On the tail of a servo motor's shaft, a nut clamps the brake's hub and the resolver's rotor together against a shoulder. The two stand apart, and something must carry the clamping force between them.

- Shaft: 9.98 mm across.
- Resolver rotor: rear face at 0, 20 mm outside.
- Brake hub: front face at 16 mm, 16 mm outside. This distance places the brake's disc, so it must hold within 0.05 mm.
- The brake's still body surrounds the gap's rear part with a 19 mm bore.
- The nut is tightened to 4 N m on an M8 x 1 thread, about 2.5 kN.
- It turns at up to 6,000 rpm.
- 2,000 motors a year, one in each.

A plain sleeve does this. Its length is the 16 mm between the two faces, and its bore is reamed to 10 H7 so that it slides on the shaft.

The outside diameter is the real choice. At 15 mm it stays inside the hub's face and clears the brake's 19 mm bore by 2 mm all round. After the edges are broken, each end still bears on a ring from 11 to 14.4 mm, or 68 mm². The nut's 2.5 kN presses there with 37 MPa, which any steel takes.

Strength therefore doesn't matter, and I choose free-cutting 11SMnPb30 for quick turning from bar. Both ends are alike, so it can't be fitted the wrong way round. A film of oil protects it only until assembly. It must be washed off before the spacer goes on: at 6,000 rpm the oil would be flung into the brake's bore and could reach the linings, and a brake with oily linings can let its load slip. Inside the closed motor the spacer stays bare and dry, like the shaft that it sits on.

The model, in CadQuery:

```python
"""Hub spacer."""

import cadquery as cq

EDGE, LEAD_IN = 0.3, 0.5
RECESS_Z = 125
RESOLVER_Z = 118
RESOLVER_L = 16
RESOLVER_END_Z = RESOLVER_Z + RESOLVER_L
CARRIER_L = 14
BRAKE_Z = RECESS_Z + CARRIER_L
BRAKE_L = 28
BRAKE_FLANGE = 3
BRAKE_BORE = 10
BRAKE_HUB_L = 14
BRAKE_END_Z = BRAKE_Z + BRAKE_L
WASHER_Z = BRAKE_END_Z - BRAKE_FLANGE
BRAKE_HUB_Z = WASHER_Z - BRAKE_HUB_L
SPACER_D, SPACER_L = 15, BRAKE_HUB_Z - RESOLVER_END_Z


def half_section(*points):
    """The half section of a round piece, from (diameter, z) corners."""
    return cq.Workplane("XZ").polyline([(d / 2, z) for d, z in points]).close()


def bush_section(bore, outside, length, lead=LEAD_IN):
    """A plain ring with lead-ins in its bore and broken edges."""
    return half_section((bore + 2 * lead, 0), (outside - 2 * EDGE, 0), (outside, EDGE), (outside, length - EDGE), (outside - 2 * EDGE, length),
                        (bore + 2 * lead, length), (bore, length - lead), (bore, lead))


spacer = bush_section(BRAKE_BORE, SPACER_D, SPACER_L).revolve(360, (0, 0), (0, 1))

result = spacer
```
